The table's electrics, about 3 kg, hang under two cross members. A tray covers them from below and must come off without disturbing any device or cable. You design what stays up.

Datum: middle of the tray's floor underside. The tray is 234 mm wide, 330 mm long and 168 mm high, open at the top and back, in 1.5 mm sheet. Its side flanges turn outward at the top and are clamped against your part. Its front wall needs backing at the top, and its floor one M4 fixing at x = -20, y = 154, near the back (y runs backward).

The cross members, 30 mm wide, rest at z = 169.5, with M5 threads at x = ±131, y = -118, -102, 17 and 33. Two 216 mm device rails run across at y = -90 and 45, with fixings at x = ±102. A circuit board has holes at 82 x 48 mm.

Mains inlet, network socket, two 40 mm grommets and two M16 glands face backward. It needs an earth point. 15 a year.

Everything that holds a device or a cable has to be on the fixed part, so the chassis is a roof and a back wall in one piece. It is 1.5 mm steel, laser cut and folded three times.

The roof is 282 mm wide, which brings it over the tray's flanges to the M5 threads. Rails and board hang from press-in nuts and standoffs, so nothing needs a spanner from above. With 3 kg at the middle of the 262 mm between the screws, the roof sags about 0.6 mm.

The back wall is 226 mm wide and fits between the tray's sides. Inlet, socket, grommets and glands all pass through it, so the tray holds none of their cables. At its foot a 60 mm wide tab turns inward for the tray's M4 screw.

In front the roof turns down in a 12 mm lip, 0.3 mm behind the tray's front wall, which backs it when pushed. A 4 mm hole takes the earth stud. The part is powder coated, with the earth seat masked.

The part in CadQuery (millimetres):

```python
"""Box chassis. Screwed under the cross members. The electrics hang from its roof, all cables pass its back wall, and its lip backs the tray's front wall."""

import cadquery as cq

SIDES = (-1, 1)
POST_ROWS = (235, 370)
BOX_Y = 345
BOX_W = 234
BOX_L = 330
BOX_H = 168
BOX_T = 1.5
BOX_R = 2
BOX_FLANGE, BOX_SCREW_X, BOX_SCREW_Y = 24, 131, 8
TAB_X, TAB_L, TAB_SCREW = (-50, 10), 18, (-20, 154)
DIN_Y = (-90, 45)
DIN_SCREW_X = 102
BOARD_AT = (60, 130)
BOARD_HOLES = (82, 48)
LIP_H, LIP_PLAY = 12, 0.3  # the lip backs the top edge of the tray's front wall
INLET_AT, LAN_AT, PORT_AT, PORT_D = (-30, 118), (15, 118), ((-80, 48), (40, 48)), 40
GLAND_AT, GLAND_D = ((92, 62), (92, 30)), 16  # M16 x 1.5, for the cords of the mains switch
CHASSIS_EARTH = (-95, 115)


def across(width):
    return -width / 2, width / 2


def grid(a, b):
    return [(i * a / 2, j * b / 2) for i in SIDES for j in SIDES]


CLINCH_D = 4.2
BOX_HOLES, CHASSIS_HOLES = (
    [(s * BOX_SCREW_X, y - BOX_Y + way * BOX_SCREW_Y) for s in SIDES for y in POST_ROWS] for way in SIDES
)
DIN_HOLES = [(s * DIN_SCREW_X, y) for y in DIN_Y for s in SIDES]
STANDOFF_HOLES = [(BOARD_AT[0] + x, BOARD_AT[1] + y) for x, y in grid(*BOARD_HOLES)]
BOX_BEND = BOX_R + BOX_T
BACK_WALL_W = BOX_W - 2 * BOX_BEND - 1
INLET_CUT, INLET_SCREWS, NUT_HOLE = (34, 26), 44, 5.4  # IEC 60320 C20, M4 press nut
LAN_CUT = (15, 19.5)  # keystone
BACK_CUTS = ((INLET_AT, INLET_CUT), (LAN_AT, LAN_CUT))

LIP_Y = 2 * BOX_T + LIP_PLAY - BOX_L / 2  # the back of the chassis's lip

back, roof = BOX_L / 2 - BOX_T, BOX_H + BOX_T

# Folded sheet: lip, roof, back wall and tab
body = (
    cq.Workplane("YZ")
    .moveTo(LIP_Y - BOX_T, roof - LIP_H)
    .lineTo(LIP_Y - BOX_T, roof - BOX_BEND)
    .tangentArcPoint((BOX_BEND, BOX_BEND))
    .lineTo(BOX_L / 2 - BOX_BEND, roof)
    .tangentArcPoint((BOX_BEND, -BOX_BEND))
    .lineTo(BOX_L / 2, BOX_T + BOX_BEND)
    .tangentArcPoint((-BOX_BEND, -BOX_BEND))
    .lineTo(BOX_L / 2 - TAB_L, BOX_T)
    .lineTo(BOX_L / 2 - TAB_L, 2 * BOX_T)
    .lineTo(back - BOX_R, 2 * BOX_T)
    .tangentArcPoint((BOX_R, BOX_R))
    .lineTo(back, BOX_H - BOX_R)
    .tangentArcPoint((-BOX_R, BOX_R))
    .lineTo(LIP_Y + BOX_R, BOX_H)
    .tangentArcPoint((-BOX_R, -BOX_R))
    .lineTo(LIP_Y, roof - LIP_H)
    .close()
    .extrude(BACK_WALL_W / 2, both=True)
)

# Roof with its flanges
body = body.union(
    cq.Workplane("XY")
    .box(BOX_W + 2 * BOX_FLANGE, back - LIP_Y - 2 * BOX_R, BOX_T, centered=(True, False, False))
    .translate((0, LIP_Y + BOX_R, BOX_H))
)

# The bottom bend stays only at the tab
for edge, x in zip(across(BOX_W), TAB_X):
    body = body.cut(
        cq.Workplane("XY")
        .center((edge + x) / 2, 0)
        .rect(abs(x - edge), BOX_L)
        .extrude(BOX_T + BOX_BEND)
    )

# Holes in the roof and the tab
body = (
    body.copyWorkplane(cq.Workplane("XY", origin=(0, 0, roof)))
    .pushPoints(BOX_HOLES + CHASSIS_HOLES)
    .hole(6, BOX_T)
    .pushPoints(DIN_HOLES)
    .hole(NUT_HOLE, BOX_T)
    .pushPoints(STANDOFF_HOLES)
    .hole(CLINCH_D, BOX_T)
    .pushPoints([CHASSIS_EARTH])
    .hole(4, BOX_T)
    .copyWorkplane(cq.Workplane("XY", origin=(0, 0, 2 * BOX_T)))
    .pushPoints([TAB_SCREW])
    .hole(NUT_HOLE, BOX_T)
)

# Holes in the back wall
body = (
    body.copyWorkplane(cq.Workplane("XZ", origin=(0, back, 0)))
    .pushPoints(PORT_AT)
    .hole(PORT_D, BOX_T)
    .pushPoints(GLAND_AT)
    .hole(GLAND_D + 0.3, BOX_T)
    .pushPoints([(INLET_AT[0] + x, INLET_AT[1]) for x in across(INLET_SCREWS)])
    .hole(CLINCH_D, BOX_T)
)
for (x, z), (wide, high) in BACK_CUTS:
    body = body.cut(
        cq.Workplane("XZ", origin=(x, back, z))
        .rect(wide, high)
        .extrude(-BOX_T)
        .edges("|Y")
        .fillet(0.5)
    )

result = body
```
